Two of these pins, 1,200 a year, form the pivot of a rocking lever inside a welding torch's neck, and each carries about 35 N while the lever moves 0.9 degrees either way. Measured inward from the seat in the neck's boss, which has an M8 x 0.5 thread and a recess 12.2 mm across and 2 mm deep outside the seat, the lever's flat cheek lies at 8 mm with a 4.5 mm hole, and the pin itself may go no deeper than 10 mm; the end float wanted is 0.06 mm at each pin. Through the middle of the pin, a 2.7 mm insulating plunger with a 4.1 mm head must reach the wire guide, pushed by an M5 x 5 set screw from outside; with the plunger home, its head lies between 4.4 and 6.1 mm.

It is a bearing, a screw and a housing in one, so I turn it from phosphor bronze, which is harder than the lever's copper. Dry, the two can gall, so the trunnion is burnished with dry moly before it goes in.

The trunnion is 4.47 mm, 0.03 under its hole, and ends at 10 mm. Its shoulder stands at 7.94 mm, which gives the 0.06 mm of float. The 2 mm head seats in the boss and fixes that depth, so the thread doesn't have to. A relief under the head lets it seat fully.

The plunger runs in a 2.8 mm bore, which leaves 0.8 mm of wall in the trunnion. At 35 N that is ample. Behind it the bore widens to the M5 tapping size, but stops at 6.9 mm, short of the shoulder, so that solid metal backs the trunnion. The plunger's head is too big for the small bore and can't fall in.

A slot 2 mm wide and 1.5 mm deep turns the pin, and the head lies flush in its recess.

The model, in OpenSCAD:

```openscad
/*
Support pin. Its trunnion carries the lever and guides the plunger; the set screw lies behind the shoulder.

z = 0 is the underside of the head, on the boss's seat; inward is -z.
*/

$fn = 96;

M5 = [5, 0.8];
M8F = [8, 0.5];
EDGE = 0.3;
LEAD = 0.5;
SHORT_RELIEF = 1.5;
PIN_HEAD_D = 12;
PIN_HEAD_T = 2;
PIN_SINK = 12.2;
SLOT_W = 2;
SLOT_DEPTH = 1.5;
PIN_SHOULDER = -7.94;
TRUNNION_D = 4.47;
PIN_END = -10;
PIN_BORE = 2.8;
PIN_CORE_END = -6.9;
PIN_THREAD = 7.6;
eps = 0.01;

// The tap drill of a thread.
function core(thread) = thread[0] - thread[1];

// The root diameter of the undercut of an outside thread.
function relief(thread) = thread[0] - 1.4 * thread[1];

point = (core(M5) - PIN_BORE) / 2 / tan(59);

module bore() {
    rotate_extrude()
        polygon([
            [0, PIN_END - eps],
            [PIN_BORE / 2, PIN_END - eps],
            [PIN_BORE / 2, PIN_CORE_END - point],
            [core(M5) / 2, PIN_CORE_END],
            [core(M5) / 2, PIN_HEAD_T - PIN_THREAD],
            [M5[0] / 2, PIN_HEAD_T - PIN_THREAD],
            [M5[0] / 2, PIN_HEAD_T + eps],
            [0, PIN_HEAD_T + eps],
        ]);
}

module slot() {
    translate([-SLOT_W / 2, -PIN_SINK / 2, PIN_HEAD_T - SLOT_DEPTH])
        cube([SLOT_W, PIN_SINK, SLOT_DEPTH + eps]);
}

module body() {
    rotate_extrude()
        polygon([
            [0, PIN_END],
            // trunnion
            [TRUNNION_D / 2 - EDGE, PIN_END],
            [TRUNNION_D / 2, PIN_END + EDGE],
            [TRUNNION_D / 2, PIN_SHOULDER],
            // thread and its relief
            [M8F[0] / 2 - LEAD, PIN_SHOULDER],
            [M8F[0] / 2, PIN_SHOULDER + LEAD],
            [M8F[0] / 2, -SHORT_RELIEF],
            [relief(M8F) / 2, -SHORT_RELIEF],
            [relief(M8F) / 2, 0],
            // head
            [PIN_HEAD_D / 2, 0],
            [PIN_HEAD_D / 2, PIN_HEAD_T - EDGE],
            [PIN_HEAD_D / 2 - EDGE, PIN_HEAD_T],
            [0, PIN_HEAD_T],
        ]);
}

module pin() {
    difference() {
        body();
        bore();
        slot();
    }
}

pin();
```
